- Stands on the side of a 400 V motor, carries its power receptacle and covers the lead exit. IP67; it must be earthed to the motor and earth the receptacle.
- Datum: centre of the foot face; height runs outward.
- The motor offers four bare lands with M3 threads, 44 mm across by 28 mm along, and room for a gasket between them, 0.8 mm thick when squeezed. Its pad is 52.5 mm wide.
- To be covered: a grommet 13 x 9.5 mm, centred 9.75 mm along, and beside it an earth terminal 8 mm wide, 11 mm across.
- Receptacle on top: flange 35 mm square, M3 screws 27 mm apart, body 27 mm across, solder cups 10 mm below the flange. Sealed by an O-ring of 1.5 mm cord, 32 mm outside.
- Four 2 mm leads must bend inside.
- At most 30 mm high; 20,000 a year.

A hollow box with a flange and four inner bosses, open on one side, is a simple die casting. In A380 it also conducts, so metal contact can do the earthing. Both joint faces are milled and stay bare.

The inside is 31 mm square, just enough to take in the grommet and the earth terminal. At 24.2 mm high, the solder cups end 14.2 mm above the foot, which leaves the leads room to bend.

The foot spreads only across the motor, 52 x 37.4 mm, so the M3 heads stand outside the 2.7 mm walls and outside the seal. It rests directly on the four lands.

On top the O-ring is sunk in a 1.2 mm recess, so the receptacle's flange lies metal to metal on the 4 mm roof. Bosses under the roof thicken it to 8.5 mm at the screws. The threads are 6.3 mm deep and stay blind, so no water gets in along them.

CAD program (CadQuery, mm):

```python
"""Terminal box."""

import math
import cadquery as cq

STOCK = 0.5  # on machined faces
DRAFT = 1
CORE_DRAFT = 3
SQUARE = 130
HALF = SQUARE / 2
PITCH = {3: 0.5, 4: 0.7, 5: 0.8, 8: 1.25}
CLEAR = {3: 3.4, 4: 4.5, 5: 5.5}
COUNTERSINK = 0.3
DRILL_POINT = 140
GROOVE_DEPTH = 1.2
LAND_THREAD = 6.3
BOX_H = 24.2
BOX_W = 36.4
BOX_WALL = 2.7
BOX_ROOF = 4
POWER_SEAT_D, POWER_SEAT_ROOM = 32, 0.4  # its O-ring is sunk, so that the receptacle's plated flange lies on the bare top of the box and is earthed through it
BOX_FOOT, BOX_FOOT_T, BOX_HOLES = (52, 37.4), 4.5, (44, 28)
POWER_SOCKET = (35, 3, 27, 28.6, 19, 27, 4, 6, 28)  # MS3102A18-10P


def corners(width, height=None):
    return [(a * width / 2, b * (height or width) / 2) for a, b in ((1, 1), (-1, 1), (-1, -1), (1, -1))]


def section(*points):
    """A half section (r, z) revolved about z."""
    return cq.Workplane("XZ").polyline(points).close().revolve(360, (0, 0), (0, 1))


def drafted(width, height, radius, start, end, angle=DRAFT):
    """A rounded rectangle extruded from z = start up to z = end, narrowing by the draft."""
    outline = cq.Sketch().rect(width, height).vertices().fillet(radius)
    return cq.Workplane("XY", origin=(0, 0, start)).placeSketch(outline).extrude(end - start, taper=angle)


def drill_depth(d, thread):
    return thread + 1.5 * PITCH[d] + 0.1


def stepped_hole(d, depth, drill, drilled):
    """A countersunk hole from z = 0 down: d across to depth, then the drill with its point."""
    point = drill / 2 / math.tan(math.radians(DRILL_POINT / 2))
    return section((0, 0), (d / 2 + COUNTERSINK, 0), (d / 2, -COUNTERSINK), (d / 2, -depth), (drill / 2, -depth), (drill / 2, -drilled), (0, -drilled - point))


def tapped(d, thread):
    return stepped_hole(d, thread, d - PITCH[d], drill_depth(d, thread))


BOX_INSIDE = BOX_W - 2 * BOX_WALL
BOX_WAIST = BOX_H - BOX_ROOF / 2


def box_casting():
    ceiling, hole = BOX_H - BOX_ROOF, POWER_SOCKET[8] / 2
    # bosses under the receptacle's screws
    bosses = (
        cq.Workplane("XY", origin=(0, 0, ceiling + 1))
        .workplane(invert=True)
        .pushPoints(corners(POWER_SOCKET[2] + 0.6))
        .circle(7 / 2)
        .extrude(5.5, taper=CORE_DRAFT)
    )
    opening = section((0, ceiling - 1), (hole + 0.25, ceiling - 1), (hole, BOX_WAIST), (hole + 0.25, BOX_H + STOCK), (0, BOX_H + STOCK))
    return (
        drafted(*BOX_FOOT, 4, -STOCK, BOX_FOOT_T, 2)
        .union(drafted(BOX_W, BOX_W, 3.5, BOX_FOOT_T, BOX_H + STOCK))
        .cut(drafted(BOX_INSIDE, BOX_INSIDE, 2, -STOCK, ceiling, 2))
        .union(bosses)
        .cut(opening)
    )


def make_terminal_box():
    screw_hole = tapped(3, LAND_THREAD).val()
    screw_holes = (
        cq.Workplane("XY", origin=(0, 0, BOX_H))
        .pushPoints(corners(POWER_SOCKET[2]))
        .eachpoint(lambda loc: screw_hole.moved(loc), True)
    )
    return (
        box_casting()
        .intersect(cq.Workplane("XY").box(HALF, HALF, BOX_H, centered=(True, True, False)))
        .faces("<Z")
        .workplane(origin=(0, 0, 0))
        .pushPoints(corners(*BOX_HOLES))
        .hole(CLEAR[3])
        .faces(">Z")
        .workplane(origin=(0, 0, BOX_H))
        .hole(POWER_SEAT_D + POWER_SEAT_ROOM, GROOVE_DEPTH)
        .cut(screw_holes)
    )


result = make_terminal_box()
```
